The block that carries the robot's camera head is hollow from below and holds a circuit board. It needs a lid.

Measure from the centre of the block's underside. The flat there is 50 mm along the arm and 76 mm across; beyond that the edges are rounded off. The hollow comes within 4 mm of the flat's ends and 2 mm of its sides. A cable leaves through a notch in one end's rim, 7 mm wide, which will be potted. Two M2.5 threads, 6 mm deep, lie 33 mm to each side of the centre.

A network switch, 32 x 32 x 6 mm and giving off 1 W, must hang on the lid's inside. The lid carries no other load, but the arm may brush against things. It must keep out water to IP67 and come off for service. One a robot, 300 a year.

I use a flat 5052 sheet, 1.5 mm thick, laser-cut, tumbled and anodised. Aluminium spreads the switch's 1 W, which a plastic lid would hold in.

The rim is only 2 mm wide at the sides, too narrow for a gasket groove. So the lid covers the whole 50 x 76 mm flat and is bedded in sealant that doesn't set, which lets it come off again. The corners are rounded to 3 mm.

Two 2.9 mm holes take M2.5 screws, and a 6 mm screw still has 4.5 mm in the thread. Two screws are few for a sealed lid: the middle of each end lies about 41 mm from the nearest one and the corners about 25 mm, and all of these rely on the sheet's stiffness. The seal has to be tested under water.

The part in CadQuery (millimetres):

```python
"""Fork cover. The centre of the block's underside is at x = 125, y = 0, z = 0; x runs along the arm, and z points down, out of the block."""

import cadquery as cq

CLEAR = {2: 2.4, 2.5: 2.9, 3: 3.4, 4: 4.5, 5: 5.5}
FORK_BLOCK = (100, 150)
FORK_COVER_SCREWS = [(125, -33), (125, 33)]

x0, x1 = FORK_BLOCK

result = (
    cq.Workplane("XY")
    .center((x0 + x1) / 2, 0)
    .rect(x1 - x0, 76)
    .extrude(1.5)
    .edges("|Z")
    .fillet(3)
    .cut(
        cq.Workplane("XY")
        .pushPoints(FORK_COVER_SCREWS)
        .circle(CLEAR[2.5] / 2)
        .extrude(1.5)
    )
)
```
